This is the turning top of a drone's outrunner motor: it joins the magnet ring, the shaft and the propeller. Heights are from the motor's mounting face. The steel ring is 66 mm inside and 68 mm outside and ends at 28 mm; its magnets run 0.4 mm from the stator. The windings reach 24.5 mm between radii 22 and 29.5 mm, and the fixed core inside them ends at 22 mm. The 8.006 mm shaft has a head whose underside is at 31 mm, and the upper bearing's inner ring, 11.5 mm across, ends at 22 mm. The propeller sits on a flat at 31 mm, with two M3 screws 10 mm either side of the axis that reach 7.3 mm down. Its hub lies square to the line of these screws, 62 mm long and 30 mm wide, narrowing to 14 mm at the ends. It takes 1.5 N m and 52 N of thrust at 4,500 rpm, and the windings need air. 900 a year.

With a 0.4 mm air gap, concentricity comes first. A lathe cuts the ring's spigot (65.96 mm, leaving 0.02 mm all round for adhesive) and the 7.98 mm shaft seat in one chucking. The material is 6061, which adds little mass to balance.

The hub is 28 mm across and 8 mm thick, enough for the propeller's screws. A small boss goes down to the bearing's inner ring, so the shaft's head clamps the stack while the rest stays 1 mm above the fixed core. Outside the hub the disc's underside is at 25.5 mm, 1 mm over the windings.

Thrust goes from hub to shaft head, so the spokes carry little more than torque: 1.5 / 6 / 0.016 = 16 N each. Six spokes 4.5 mm wide are ample, and the windows between them measure about 1,400 mm². The propeller's hub covers over 500 mm² of that, which leaves about 900 mm² for air. A mill cuts them with 3 mm corners.

The part in build123d (millimetres):

```python
"""Bell."""

from build123d import *

LEAD_IN = 0.5
STATOR_Z = 7
STATOR_H = 15
BASE_H = STATOR_Z + STATOR_H
SHAFT_D = 8
RACE_D = 11
RING_D = 68
RING_ID = 66
RING_Z = (5, 28)
BELL_TOP, BELL_SPIGOT, BELL_HUB, BELL_CONE = 31, 25.5, (28, 23), (60, 29)
SPOKES, SPOKE_W, BELL_WINDOW = 6, 4.5, (16, 29)
HUB_SCREW_Y = 10


def outline(points):
    """A polygon whose corners are (x, y) or (x, y, radius)."""
    with BuildSketch(mode=Mode.PRIVATE) as sketch:
        with BuildLine():
            Polyline([p[:2] for p in points], close=True)
        make_face()
        for p in points:
            if len(p) > 2:
                fillet(sketch.vertices().sort_by_distance((p[0], p[1], 0))[0], p[2])
    return sketch.sketch


def revolved(points):
    """The body of revolution of a half section (r, z)."""
    with BuildPart(mode=Mode.PRIVATE) as part:
        revolve(Plane.XZ * outline(points), Axis.Z)
    return part.part


BELL_BORE = SHAFT_D - 0.02  # press fit on the shaft
SPIGOT_R = RING_ID / 2 - 0.02
BELL_UNDERSIDE = [(RACE_D / 2, BASE_H), (RACE_D / 2, BELL_HUB[1]), (BELL_HUB[0] / 2, BELL_HUB[1]), (BELL_HUB[0] / 2, BELL_SPIGOT), (SPIGOT_R - LEAD_IN, BELL_SPIGOT),
                  (SPIGOT_R, BELL_SPIGOT + LEAD_IN), (SPIGOT_R, RING_Z[1]), (RING_D / 2, RING_Z[1])]
BELL_TOPSIDE = [(BELL_CONE[0] / 2, BELL_TOP), (RING_D / 2, BELL_CONE[1])]
HUB_HOLES = [(0, HUB_SCREW_Y), (0, -HUB_SCREW_Y)]

with BuildPart() as part:
    add(revolved(BELL_UNDERSIDE + BELL_TOPSIDE[::-1] + [(BELL_BORE / 2 + 0.3, BELL_TOP), (BELL_BORE / 2, BELL_TOP - 0.3), (BELL_BORE / 2, BASE_H)]))
    with BuildSketch(Plane.XY.offset(BASE_H)) as windows:
        Circle(BELL_WINDOW[1])
        Circle(BELL_WINDOW[0], mode=Mode.SUBTRACT)
        with PolarLocations(0, SPOKES):
            Rectangle(RING_D, SPOKE_W, align=(Align.MIN, Align.CENTER), mode=Mode.SUBTRACT)
        fillet(windows.vertices(), 3)
        with Locations(*HUB_HOLES):  # M3, through
            Circle(3 / 2)
    extrude(amount=BELL_TOP - BASE_H, mode=Mode.SUBTRACT)

result = part.part
```
